The frame of a right prosthetic hand; ten a year, dry indoor use. Origin at the wrist's centre: fingers −y, thumb +x, back +z.

Wrist: an M6 bolt along x at y=−4 joins it to a collar with cheeks 35.6 apart, shimmed 0.3 a side. The bolt carries five line bearings, 22 long, 14 across. The collar's face is at y=7; four 2.9 mm screws come through by 10 at x=±14.4, z=±6.4.

Little and ring blocks: M8×80 bolt from (−41.5,−25), 34° off −y toward the thumb; they fill 6.4–35 and 40.4–64 along it.

Thumb: M8×50 from (37.5,−72), 27° off +y toward the little finger; 8.4–33.

Fingers on 3 mm pins: middle (8,−114), turned 1° thumbward, fork 9 wide; index (33.5,−110.5), 7.5°, 8.2.

Cover screws, 3 mm: (20,−91), (17,−23.5), (−24,−24).

Ten 0.8 mm lines pass through, pulling up to 67 N to close and 82 N to open at the servos' rating, and 191 N and 234 N for a moment when one stalls; a lean puts 50 N on the knuckles.

The lean acts 121 mm ahead of the collar's face: 6.1 N m. Two screws, 16.4 mm from the edge that bears, take 186 N each, so their holes are 11 mm deep.

The palm is ABS, 20 mm thick and printed on its back. The layers then run along the ears and finger lugs, as the lines pull. The three bolt bores are drilled in line afterwards, 8.4 mm for the M8 bolts. Their lock nuts drop into pockets from the back, 13.5 mm across flats, and can't turn.

At the wrist two ears, 35 mm over both, leave a window of 22.6 mm for the bearings. The hinge ears stand 0.4 mm clear of the blocks. Finger lugs 8.4 and 7.6 mm wide have 0.3 mm a side in their forks, and their square backs stop the fingers when straight.

The lines' channels are 2.4 mm, wide enough for a low-friction tube, and bend at 6.5 mm radius.

The part in CadQuery (millimetres):

```python
"""Palm."""

import math
import cadquery as cq


class Digit:
    def __init__(self, name, knuckle, fan, rise, links, seams, across, belly, tongue, over, under, bend):
        self.name, self.knuckle, self.fan, self.rise = name, knuckle, fan, rise
        self.links, self.seams, self.across, self.belly = links, seams, across, belly
        self.tongue, self.over, self.under, self.bend = tongue, over, under, bend


LITTLE = Digit("Little", (-45, -88, 0), -12, 0, (33, 20.5, 10), (19, 11), (14.8, 15, 13.4, 13.4), 15.8, 6.8, 3.9, (4.5, 2.8, 2.8, 3.2), 5.5)
RING = Digit("Ring", (-22, -108, 0), -5.5, 0, (31, 20, 11), (18, 11), (16, 16, 14.4, 14.2), 17, 7.6, 4.2, (4.5, 2.8, 2.8, 3.2), 2)
MIDDLE = Digit("Middle", (8, -114, 0), 1, 0, (37, 22.5, 11.5), (23, 12), (17, 17.2, 15.6, 15.4), 18.2, 8.4, 4.4, (5, 2.8, 2.8, 3.3), 0)
INDEX = Digit("Index", (33.5, -110.5, 0), 7.5, 0, (31, 22.5, 10.5), (19, 12), (16, 16.6, 14.8, 14.6), 17.4, 7.6, 4.2, (4.7, 2.8, 2.8, 3.2), 0)
THUMB = Digit("Thumb", (58, -54, -6), 52, 8, (37, 15), (14,), (22, 19.8, 20), 23.4, 10, 5.2, (5.7, 3, 5.2), 0)
FINGERS = (LITTLE, RING, MIDDLE, INDEX)
DIGITS = (*FINGERS, THUMB)
PLAY, STOP_GAP, NOSE_GAP = 0.3, 0.1, 0.5  # beside a tongue; from the end of the fork to its square back, and to its round nose
REACH = 0.7
SHOULDER_IN = 0.4
PIN_FREE = 3.3
LINE_D = 0.8
PALM_CHANNEL_D = 2.4
LINER_BEND = 6.5
LINER_SEAT = 3.3
LINE_SLOT, SLOT_BACK, DRUM_GAP = 2.6, 0.4, (0.6, 0.2)  # slot in each tongue, round a drum that keeps the levers of the opening and the closing line
LEAD_IN = 0.5
LUG_BEVEL = 3
TIP_OVER = 1
HALF = 10  # half its thickness
HINGE_AT, HINGE_TURN = (-41.5, -25), -56  # oblique bolt of the ring and little blocks: head, direction
BORE_D = 8.4
EAR_R = 7
EYE_EDGE = 0.6
HINGE_WALL = 8
HINGE_GAP = 0.4
OUTER_EAR, MIDDLE_EAR, NUT_BOSS = (0, 6), (35.4, 40), (64.4, 81)  # along the bolt
HINGE_NUT, HINGE_BOLT, BOSS_R = 67, 80, 9.5
ROLLER_D = 10
THUMB_AT, THUMB_TURN = (37.5, -72), 117  # the thumb's bolt lies askew, so that the thumb swings forward to meet index and middle finger: head, direction
THUMB_EAR, THUMB_SPAN, THUMB_NUT, THUMB_BOLT, THUMB_R = (0, 8), (8.4, 33), 36.5, 50, 8.5  # along that bolt; radius of the base's eyes
THUMB_WALL = THUMB_R + HINGE_GAP
WRIST_Y = -4
WRIST_EAR = 17.5
SHOULDER_Y = -14
WRIST_BORE = 6.4
IDLER_D = 14
IDLER_W = 4
SPACER = (10, 0.2)
LANE, WRAP_R, BOLT_PASS = IDLER_W + SPACER[1], (IDLER_D + LINE_D) / 2, (ROLLER_D + LINE_D) / 2
IDLER_STACK = len(DIGITS) * LANE - SPACER[1]
SLEEVE_END = 0.6
WRIST_WINDOW = (IDLER_STACK / 2 + SLEEVE_END + PLAY, -15)  # half width and front
WRIST_SCREWS = [(x * 14.4, z * 6.4) for x in (-1, 1) for z in (-1, 1)]  # through tube and collar into the palm's ears: they draw the ears against the collar and carry the wrist's moment
NUT_AF = 13
LOCK_NUT = 9.2
NUT_PLAY = 0.5
THUMB_SHOULDER, THUMB_SIDE = -17, [(49.5, 8.5), (THUMB_SPAN[1] + HINGE_GAP, 9.5)]  # the palm round the thumb's nut: y; along and out from its bolt
WEB, ULNAR_HEEL = [(23, -96), (17, -97)], (-28, SHOULDER_Y)
PALM_EDGE = 1.2
RAMP_Y = -24
ROUTES = {LITTLE: (RAMP_Y, 28, 0), RING: (-52, 29.5, -2), MIDDLE: (-47, 31, 2.8), INDEX: (-50, 20, 0), THUMB: (-57.5, 17, 0)}
BACK_SCREWS = [(20, -91, 15.6), (17, -23.5, 17.5), (-24, -24, 14.9)]  # tops of the heads
COVER_SCREW = 16
PILOT_D = 2.3
COLLAR_Y = (7, 18)
TUBE_FLOOR = 4
TAP_WRIST = 25
HINGE = cq.Location((*HINGE_AT, 0), (0, 0, 1), HINGE_TURN)  # x along the oblique bolt, -y toward the blocks
THUMB_HINGE = cq.Location((*THUMB_AT, 0), (0, 0, 1), THUMB_TURN)  # likewise for the thumb
HINGES = {LITTLE: (HINGE, HINGE_WALL), RING: (HINGE, HINGE_WALL), THUMB: (THUMB_HINGE, THUMB_WALL)}  # with the palm's wall behind it


def spot(place, *point):
    return cq.Vector(*(place * cq.Location(cq.Vector(*point))).toTuple()[0])


def way(place, *direction):
    return spot(place, *direction) - spot(place, 0, 0, 0)


def by_hinge(along, out, z=0, hinge=HINGE):
    """A point given along a hinge bolt and out from it toward the blocks."""
    return spot(hinge, along, -out, z)


def by_thumb(along, out, z=0):
    return by_hinge(along, out, z, THUMB_HINGE)


def plan(*points):
    return [(p.x, p.y) if isinstance(p, cq.Vector) else p[:2] for p in points]


def lug_place(digit):
    """At the knuckle pin: x along the digit, y along the pin, z out of its back."""
    return cq.Location(digit.knuckle, (0, 0, 1), digit.fan - 90) * cq.Location((0, 0, 0), (0, 1, 0), -digit.rise)


def face_back(digit):
    return digit.belly / 2 + STOP_GAP


def face_corners(digit):
    """Thumb-side and little-side corner of the face that carries a finger's lug."""
    return [spot(lug_place(digit), -face_back(digit), side * face_back(digit), 0) for side in (1, -1)]


def level(digit, side, k):
    """Height of the opening (1) or closing (-1) line at pin k of a digit, or at its tip."""
    if side < 0:
        return -digit.under[k]
    return TIP_OVER if digit in FINGERS and k == len(digit.links) else digit.over


def slot_back(digit, k):
    return digit.under[k] + SLOT_BACK


def side_place(side, out, y):
    """On the thumb (1) or little (-1) side, z outward."""
    return cq.Location((side * out, y, 0), (0, 1, 0), side * 90)


def lane(digit):
    return (DIGITS.index(digit) - 2) * LANE


def ramp(side):
    """Slope, in radians, at which a line leaves the underside of its wrist bearing for its height in the palm."""
    run, height = WRIST_Y - RAMP_Y, side * BOLT_PASS
    return math.atan2(height, run) + math.asin(WRAP_R / math.hypot(run, height))


def route_ends(digit, side):
    """Where a line leaves its lane, and its corner behind the knuckle. The opening line passes over a hinge's roller, the closing line under it."""
    leave, back, aside = ROUTES[digit]
    corner = spot(lug_place(digit), -back, aside, level(digit, side, 0))
    return cq.Vector(lane(digit), leave, side * BOLT_PASS), corner if digit == THUMB else cq.Vector(corner.x, corner.y, side * BOLT_PASS)


def crossing(digit, side, out):
    """The point of a line that lies so far out from the digit's hinge bolt."""
    start, end = route_ends(digit, side)
    hinge = HINGES[digit][0]
    near, far = ((p - spot(hinge, 0, 0, 0)).dot(way(hinge, 0, -1, 0)) for p in (start, end))
    return start + cq.Vector(end.x - start.x, end.y - start.y, 0) * ((out - near) / (far - near))


def channel(digit, side):
    """Corners of a line's channel through the palm."""
    leave, corner = route_ends(digit, side)
    mouth = cq.Vector(lane(digit), WRIST_WINDOW[1], leave.z - (WRIST_WINDOW[1] - RAMP_Y) * math.tan(ramp(side)))
    rear = [mouth, cq.Vector(lane(digit), RAMP_Y, leave.z), *[leave] * (ROUTES[digit][0] < RAMP_Y)]
    if digit in HINGES:
        return [*rear, crossing(digit, side, -HINGES[digit][1])]
    return [*rear, corner, spot(lug_place(digit), -slot_back(digit, 0), 0, level(digit, side, 0))]


def mouths_of(corners):
    """At both ends of a channel, z outward."""
    return [cq.Plane(a, cq.Vector(0, 0, 1).cross(a - b), a - b) for a, b in (corners[:2], corners[:-3:-1])]


def channel_path(corners, past):
    """Its middle line, which runs on so far past each mouth."""
    start, end = (mouth.origin + mouth.zDir * past for mouth in mouths_of(corners))
    edges, here = [], start
    for corner, after in zip(corners[1:-1], [*corners[2:-1], end]):
        back, on = (here - corner).normalized(), (after - corner).normalized()
        reach = LINER_BEND / math.tan(back.getAngle(on) / 2)  # from the corner to both ends of its bend
        bend = corner + back * reach, corner + on * reach
        edges += [cq.Edge.makeLine(here, bend[0]), cq.Edge.makeTangentArc(bend[0], back * -1, bend[1])]
        here = bend[1]
    return cq.Wire.assembleEdges([*edges, cq.Edge.makeLine(here, end)])


def turned(place, profile):
    """A profile of radii and heights, turned about the z of a place."""
    return cq.Workplane("XZ").polyline(profile).close().revolve(360, (0, 0, 0), (0, 1, 0)).val().moved(place)


def cut_channel(part, corners):
    """With a seat for its liner's flare in each mouth."""
    past, sink = 0.8, (LINER_SEAT - PALM_CHANNEL_D) / 2 + 0.1
    mouths = mouths_of(corners)
    part = part.cut(cq.Workplane(mouths[0]).workplane(offset=past).circle(PALM_CHANNEL_D / 2).sweep(channel_path(corners, past)))
    seat = [(0, -sink), (LINER_SEAT / 2 - sink, -sink), (LINER_SEAT / 2, 0), (LINER_SEAT / 2, 1.5), (0, 1.5)]
    for mouth in mouths:
        part = part.cut(turned(cq.Location(mouth), seat))
    return part


def cut_led_bore(part, place, d, depth, lead=LEAD_IN):
    """A hole that runs from the place along its -z, with a lead-in at its mouth."""
    return part.cut(turned(place, [(0, 0), (d / 2 + lead, 0), (d / 2, -lead), (d / 2, -depth), (0, -depth)]))


def cut_nut_pocket(part, plane):
    """An M8 lock nut drops in from the back and can't turn; the plane is its bearing face."""
    flat = (NUT_AF + NUT_PLAY) / 2
    side, point = -flat * math.tan(math.radians(30)), -flat / math.cos(math.radians(30))
    pocket = [(flat, 2 * HALF), (flat, side), (0, point), (-flat, side), (-flat, 2 * HALF)]
    return part.cut(cq.Workplane(plane).polyline(pocket).close().extrude(LOCK_NUT + NUT_PLAY))


def side_view(place, toward):
    """Through a pin's middle and square to it: x points toward the free end, y out of the back."""
    return cq.Plane(spot(place, 0, 0, 0), way(place, toward, 0, 0), way(place, 0, -toward, 0))


def tongue_profile(plane, r, root, top, bevel=0):
    """Square at the back, where it stops the joint when straight, and round underneath."""
    stop, nose = REACH * r - STOP_GAP, REACH * r - NOSE_GAP
    corner = [(stop - bevel, top), (stop, top - bevel)] if bevel else [(stop, top)]
    return (
        cq.Workplane(plane)
        .polyline([(0, -nose), (SHOULDER_IN - r, -r), (-root, -r), (-root, top), *corner, (stop, r / 2), (nose, 0)])
        .threePointArc((nose * math.sqrt(0.5), -nose * math.sqrt(0.5)), (0, -nose))
        .close()
    )


def cut_line_slot(part, plane, digit, k):
    r, back, top, bottom = digit.across[k] / 2, slot_back(digit, k), digit.over - DRUM_GAP[0], DRUM_GAP[1] - digit.under[k]
    middle, ceiling = (top + bottom) / 2, digit.over + PALM_CHANNEL_D / 2 + 0.1
    slot = cq.Workplane(plane).moveTo(1.5 * r - back, ceiling - 1.5 * r).rect(3 * r, 3 * r).extrude(LINE_SLOT / 2, both=True)
    drum = cq.Workplane(plane).moveTo(0, middle).circle((top - bottom) / 2).extrude(LINE_SLOT, both=True)  # the drum, and its root
    root = cq.Workplane(plane).moveTo(-r / 2, middle).rect(r, top - bottom - PALM_CHANNEL_D).extrude(LINE_SLOT, both=True)
    pin = cq.Workplane(plane).circle(PIN_FREE / 2).extrude(digit.tongue / 2 + 1, both=True)
    return part.cut(slot.cut(drum).cut(root)).cut(pin)


def add_lug(part, digit, top=HALF, bevel=LUG_BEVEL):
    place, r = lug_place(digit), digit.across[0] / 2
    plane = side_view(place, 1)
    part = part.union(tongue_profile(plane, r, face_back(digit) + 2, top, bevel).extrude(digit.tongue / 2, both=True))
    part = cut_line_slot(part, plane, digit, 0)
    for side, gap in zip((1, -1), DRUM_GAP):  # a liner goes in from the front with its flare made, over or under the drum
        start = spot(place, 0.2 - slot_back(digit, 0), 0, level(digit, side, 0) + side * (LINER_SEAT / 2 - gap + 0.1))
        part = part.cut(cq.Solid.makeCylinder(LINER_SEAT / 2, 2 * r, start, way(place, 1, 0, 0)))
    return part


def hinge_section(along, hinge=HINGE):
    """Square to a hinge bolt: x toward the palm, y up, z along the bolt."""
    return cq.Plane(spot(hinge, along, 0, 0), way(hinge, 0, 1, 0), way(hinge, 1, 0, 0))


def facing_head(along, hinge=HINGE):
    """On a hinge bolt, z toward its head."""
    return cq.Location(hinge_section(along, hinge)) * cq.Location((0, 0, 0), (1, 0, 0), 180)


def add_knuckle(part, span, root, hinge=HINGE):
    """The palm's eye round a hinge bolt, with flanks that run out to the full thickness at root; they print without support."""
    touch = math.atan2(HALF, root) + math.acos(EAR_R / math.hypot(root, HALF))
    x, y = EAR_R * math.cos(touch), EAR_R * math.sin(touch)
    eye = (
        cq.Workplane(hinge_section(span[0], hinge))
        .polyline([(x, y), (root, HALF), (root + 1, HALF), (root + 1, -HALF), (root, -HALF), (x, -y)])
        .threePointArc((-EAR_R, 0), (x, y))
        .close()
        .extrude(span[1] - span[0])
        .edges("%CIRCLE")
        .fillet(EYE_EDGE)
    )
    return part.union(eye)


def cut_cover_pilot(part, screw, length):
    return cut_led_bore(part, cq.Location(cq.Vector(*screw[:2], HALF)), PILOT_D, HALF - screw[2] + length + 1)


def palm_side_edges(part, corners):
    """The edges of the palm's face that run between these corners."""
    among = lambda vertex: any(math.dist((vertex.X, vertex.Y), corner) < 0.01 for corner in corners)
    return part.faces("<Z").edges().filter(lambda edge: all(among(vertex) for vertex in edge.Vertices()))


(window, front), end, inset = WRIST_WINDOW, COLLAR_Y[0], -1
wrist = [(-WRIST_EAR, SHOULDER_Y), (-WRIST_EAR, end), (-window, end), (-window, front), (window, front), (window, end), (WRIST_EAR, end), (WRIST_EAR, THUMB_SHOULDER)]
notch = [(THUMB_SIDE[-1][0], -THUMB_WALL), (THUMB_EAR[1], -THUMB_WALL), (THUMB_EAR[1], inset), (THUMB_EAR[0], inset), (THUMB_EAR[0], -THUMB_R)]
thumb_side = [by_thumb(*corner) for corner in (*THUMB_SIDE, *notch)]
fingers = [*face_corners(INDEX), *WEB, *face_corners(MIDDLE), by_hinge(NUT_BOSS[1] - 1, HALF), by_hinge(NUT_BOSS[0] + 7, inset)]
ears = [by_hinge(along, out) for a, b in ((NUT_BOSS[0], MIDDLE_EAR[1]), (MIDDLE_EAR[0], OUTER_EAR[1])) for along, out in ((a, inset), (a, -HINGE_WALL), (b, -HINGE_WALL), (b, inset))]
palm = (
    cq.Workplane("XY")
    .polyline(plan(*wrist, *thumb_side, *fingers, *ears, by_hinge(0, inset), by_hinge(0, -HALF), ULNAR_HEEL))
    .close()
    .extrude(HALF, both=True)
)
palm = palm_side_edges(palm, plan(thumb_side[-1], *fingers[:-2])).chamfer(PALM_EDGE)
for x in (-window, window):  # lead-ins for the bearings' sleeve
    palm = palm_side_edges(palm, [(x, end), (x, front)]).chamfer(LEAD_IN)
for span, hinge in ((OUTER_EAR, HINGE), (MIDDLE_EAR, HINGE), (THUMB_EAR, THUMB_HINGE)):
    palm = add_knuckle(palm, span, -inset, hinge)
palm = palm.union(cq.Workplane(hinge_section(NUT_BOSS[0])).circle(BOSS_R).extrude(NUT_BOSS[1] - NUT_BOSS[0]))
for digit in (MIDDLE, INDEX):
    palm = add_lug(palm, digit)
for start in (OUTER_EAR[0], MIDDLE_EAR[0], NUT_BOSS[0]):
    palm = cut_led_bore(palm, facing_head(start), BORE_D, HINGE_BOLT - start - 0.5)
palm = cut_nut_pocket(palm, hinge_section(HINGE_NUT))
for start in (THUMB_EAR[0], THUMB_SIDE[-1][0]):
    palm = cut_led_bore(palm, facing_head(start, THUMB_HINGE), BORE_D, THUMB_BOLT - start - 0.5)
palm = cut_nut_pocket(palm, hinge_section(THUMB_NUT, THUMB_HINGE))
palm = cut_led_bore(palm, side_place(-1, WRIST_EAR, WRIST_Y), WRIST_BORE, 2 * WRIST_EAR)
palm = cut_led_bore(palm, side_place(-1, -window, WRIST_Y), WRIST_BORE, WRIST_EAR - window)
for x, z in WRIST_SCREWS:
    palm = cut_led_bore(palm, cq.Location((x, end, z), (1, 0, 0), -90), PILOT_D, TAP_WRIST - TUBE_FLOOR - COLLAR_Y[1] + end + 1)
for screw in BACK_SCREWS:
    palm = cut_cover_pilot(palm, screw, COVER_SCREW)
for digit in DIGITS:
    for side in (1, -1):
        palm = cut_channel(palm, channel(digit, side))

result = palm
```
